- Bridges the gap between a shoulder reducer's output and a robot's upper arm.
- Datum: the reducer's output face, positive toward the arm.
- Reducer: 63 across, centring recess 31.5 × 6 deep; seven M6 and a 6 mm dowel hole, evenly spaced on a 50 circle. The distance from recess to dowel scatters by 0.05.
- Arm: face at +12, 80 across, recess 40 × 4 deep, the same hole pattern. Its screws run through into the reducer.
- A fixed bracket lies behind −2, outside a diameter of 72.
- Torque: 120 Nm peak, reversing.
- Assembled without fitting. 360 a year.

The ring fills 12 mm between two flanges and must centre and clock both. It is turned from 6061 bar from both sides, then drilled and reamed in a jig so that the pattern matches its neighbours.

Toward the arm a spigot of 39.97 mm, 3 mm long, fits closely. Toward the reducer the spigot is 31.42 mm, 0.08 under its recess. It has to enter together with the dowel, and the looser fit takes up the 0.05 mm scatter.

The torque passes by friction: 120 Nm at a radius of 25 mm is 4,800 N, or about 690 N for each of the seven M6 screws. Their holes are 6.6 mm, and the dowel hole runs right through, so one long pin locates all three parts. The outside is 81 mm, which backs the arm's whole 80 mm face and turns 2 mm clear of the bracket. A 20 mm bore saves weight.

CAD program (build123d, mm):

```python
"""Output ring. Here z runs toward the reducer, against the brief: the reducer's face is at z = 60 and the arm's at z = 48."""

import math
from build123d import *

EDGE = 0.5  # lead-in on bores and spigots, and the break on edges that a hand meets
SLIP = 0.03
CLEAR = {3: 3.4, 4: 4.5, 5: 5.5, 6: 6.6, 8: 9.0, 10: 11.0, 12: 14.0}
DOWEL_D = 6
DOWELLED_SLIP = 0.08  # off a pilot that enters a bought flange together with a dowel: it takes up the scatter of their distance


def polar(r, angle):
    return (r * math.cos(math.radians(angle)), r * math.sin(math.radians(angle)))


def circle_of(count, across, first=0):
    return [polar(across / 2, first + 360 * k / count) for k in range(count)]


OUTPUT_Z = 60
OUTPUT_PILOT = 31.5
HUB_DOWEL, *HUB_SCREWS = circle_of(8, 50, 90)  # ISO 9409-1-50-7-M6
HUB_BACK = 48
HUB_PILOT = 40
RING_D = 81
DOWN = (Align.CENTER, Align.CENTER, Align.MAX)


def section(*points):
    """Half the section of a round piece, through (diameter, z); a third number chamfers that corner."""
    with BuildSketch(Plane.XZ) as sketch:
        Polygon(*[(p[0] / 2, p[1]) for p in points], align=None)
        for d, z, size in (p for p in points if len(p) == 3):
            chamfer(sketch.vertices().sort_by_distance((d / 2, z, 0))[0], size)
    return sketch.sketch


def on(z, points, facing=1):
    """Places on a level face that looks up (1) or down (-1)."""
    return Locations(*[Location((*p, z), (0 if facing > 0 else 180, 0, 0)) for p in points])


def bore(d, depth):
    """A flat-bottomed hole into the face at the current places."""
    Cylinder(d / 2, depth, align=DOWN, mode=Mode.SUBTRACT)


with BuildPart() as ring:
    revolve(section((20, HUB_BACK - 3), (HUB_PILOT - SLIP, HUB_BACK - 3, EDGE), (HUB_PILOT - SLIP, HUB_BACK), (RING_D, HUB_BACK, EDGE), (RING_D, OUTPUT_Z, EDGE),
                    (OUTPUT_PILOT - DOWELLED_SLIP, OUTPUT_Z), (OUTPUT_PILOT - DOWELLED_SLIP, OUTPUT_Z + 4, EDGE), (20, OUTPUT_Z + 4)), Axis.Z)
    for d, places in ((CLEAR[6], HUB_SCREWS), (DOWEL_D, [HUB_DOWEL])):
        with on(OUTPUT_Z, places):
            bore(d, OUTPUT_Z - HUB_BACK)

result = ring.part
```
